Design the cap that a user presses to switch a hi-fi amplifier on. It slides in a Ø6.6 hole through a 10 mm aluminium front panel and works a small switch behind.

Take the panel's back surface as datum. The switch's Ø3.5 stem ends 1 mm behind it, moves 0.25 mm and needs 1.6 N. The switch's body is 2.5 mm behind the datum and carries a foam ring, Ø10 outside, Ø4 inside and 2.5 mm thick when free, which should push the cap forward.

Neighbouring buttons stand 1 mm out of the panel; this one must be recognised by touch, yet stand out no more than 5 mm. The cap must not fall out forwards or rest on the stem. It should match the panel's metal look and survive years of fingers. Quantity: 3,000 a year.

Touch and wear point to solid metal: 6061-T6 aluminium, turned from bar and anodised. The shank is Ø6.3, leaving 0.15 mm all round for sliding and for the coat.

It is 14 mm long, so it stands 4 mm out of the panel, 3 mm more than its neighbours. Fully pressed, it still stands 3.5 mm out.

A Ø8 collar behind the panel stops the cap from coming out. At 0.75 mm thick it leaves 0.25 mm before the stem, so the foam can hold the cap forward without loading the switch. The whole stroke is 0.5 mm. The foam is squeezed from 2.5 to 1.75 mm at rest, which also stops rattle.

The end has a dish of 10 mm radius, 0.35 mm deep, that centres the fingertip, and a 0.2 mm chamfer that takes off the sharp edge.

The part in FreeCAD (millimetres):

```python
"""Power button."""

import FreeCAD as App
import Part
from FreeCAD import Vector

FASCIA_T = 10
BUTTON_D, DISH_R, DISH_DEPTH, BUTTON_EDGE = 6.3, 10, 0.35, 0.2
POWER_OUT = 4
COLLAR_D = 8
COLLAR_T = 0.75
out = POWER_OUT

cap = Part.makeCylinder(BUTTON_D / 2, FASCIA_T + out)
top_edges = [e for e in cap.Edges if e.BoundBox.ZMin > FASCIA_T]
cap = cap.makeChamfer(BUTTON_EDGE, top_edges)
collar = Part.makeCylinder(COLLAR_D / 2, COLLAR_T, Vector(0, 0, -COLLAR_T))
dish = Part.makeSphere(DISH_R, Vector(0, 0, FASCIA_T + out - DISH_DEPTH + DISH_R))

result = cap.fuse(collar).cut(dish).removeSplitter()
Part.show(result)
```
